The control cabinet of a driverless tugger, 400 mm wide and 600 mm high, needs a front door that opens 110°; 30 are made a year. Heights are from the cabinet's underside, and sideways positions from its middle; left and right are the tugger's own, so the hinge is on the left of someone who faces the door. The hinge axis is vertical, 192 mm to the right and 12 mm ahead of the cabinet's front, on a 5.5 mm shoulder screw at top and bottom. A lock with a 19 mm stem sits 160 mm to the left at 300 mm. In the middle are a display at 494 mm, with a body 72 × 64 mm and four M3 screws at 84 × 76 mm, and a sensor at 408 mm, with a body 70 × 36 mm and two M3 screws 86 mm apart. A seal all round, 1.9 m long, works at 18.5 mm thick and pushes back with 60 N a metre. The cabinet must keep out dust and splashes.

The seal pushes with 1.9 × 60 = 114 N in all, against two hinges and a single lock, so a flat sheet would bow away from it. I fold 1.5 mm DC01 to a pan with 16 mm edges on all four sides.

The inner face stands 18.5 mm ahead of the cabinet, as the seal wants. That puts the outer face at 20 mm, and the pan's edges stop 4 mm short of the cabinet, so the seal closes before metal meets metal.

The pan is 596 mm high, 2 mm short of the cabinet at top and bottom. The hinge screws pass through its upper and lower edges, in 5.7 mm holes. These are drilled after bending, because two folds lie between them and both must be on one axis.

The cut-outs are 1 mm larger than the display's and sensor's bodies. Their screw holes are 3.4 mm, and the lock's is 19.2 mm.

The model, in CadQuery:

```python
"""Door. z is the height above the floor, and the cabinet's underside is at z = 162.
x runs from the cabinet's middle to the tugger's left; the cabinet's front is at y = 0, and the door lies ahead of it, toward -y."""

import cadquery as cq

PIPE_D = 28
PIPE_R = PIPE_D / 2
LOW_Z = 140
THIN = 1.5
HEAVY = 8
CLEAR = {3: 3.4, 4: 4.5, 5: 5.5, 6: 6.6, 8: 9, 10: 11}
BASE_Z = LOW_Z + PIPE_R
CAB_W = 400
CAB_H = 600
CAB_Z0 = BASE_Z + HEAVY
CAB_Z1 = CAB_Z0 + CAB_H
DOOR_Y = -20
DOOR_D = 16
DOOR_INSET = 2
DOOR_Z0, DOOR_Z1 = CAB_Z0 + DOOR_INSET, CAB_Z1 - DOOR_INSET
HINGE_AT = (-192, -12)
HINGE_HOLE = 5.7
LOCK_X, LOCK_Z, LOCK_D = 160, 462, 19
DISPLAY_Z = 656
DISPLAY_BODY = (72, 64, 35)
DISPLAY_SCREWS = (84, 76)
SCANNER_Z = 570
SCANNER_BODY = (70, 36, 40)
SCANNER_SCREWS = 86


def both(size):
    return -size / 2, size / 2


def grid(w, h):
    return [(x, y) for x in both(w) for y in both(h)]


def block(w, h, y0, axis, radius):
    """A block from y0 to the door's back edge, its front edges along the axis rounded."""
    return (
        cq.Workplane("XY", origin=(0, y0, (DOOR_Z0 + DOOR_Z1) / 2))
        .box(w, edge - y0, h, centered=(True, False, True))
        .edges(f"|{axis} and <Y")
        .fillet(radius)
    )


edge, inset = DOOR_Y + DOOR_D, 2 * THIN
door_h = DOOR_Z1 - DOOR_Z0

# front sheet with its side flanges, then with its top and bottom flanges
sides = block(CAB_W, door_h - 2 * inset, DOOR_Y, "Z", 2 * THIN).cut(
    block(CAB_W - 2 * THIN, door_h - 2 * inset, DOOR_Y + THIN, "Z", THIN)
)
ends = block(CAB_W - 2 * inset, door_h, DOOR_Y, "X", 2 * THIN).cut(
    block(CAB_W - 2 * inset, door_h - 2 * THIN, DOOR_Y + THIN, "X", THIN)
)
door = sides.union(ends)

# (x, z) on the back of the front sheet; its height is -y
front = cq.Workplane("XZ", origin=(0, DOOR_Y + THIN, 0))
for (w, h, _), z in ((DISPLAY_BODY, DISPLAY_Z), (SCANNER_BODY, SCANNER_Z)):
    door = door.cut(front.pushPoints([(0, z)]).rect(w + 1, h + 1).extrude(THIN).edges("|Y").fillet(2))

screws = [(u, DISPLAY_Z + v) for u, v in grid(*DISPLAY_SCREWS)] + [(u, SCANNER_Z) for u in both(SCANNER_SCREWS)]
door = door.cut(front.pushPoints(screws).circle(CLEAR[3] / 2).extrude(THIN))
door = door.cut(front.pushPoints([(LOCK_X, LOCK_Z)]).circle((LOCK_D + 0.2) / 2).extrude(THIN))
door = door.cut(
    cq.Workplane("XY", origin=(*HINGE_AT, DOOR_Z0)).circle(HINGE_HOLE / 2).extrude(door_h)
)

result = door
```
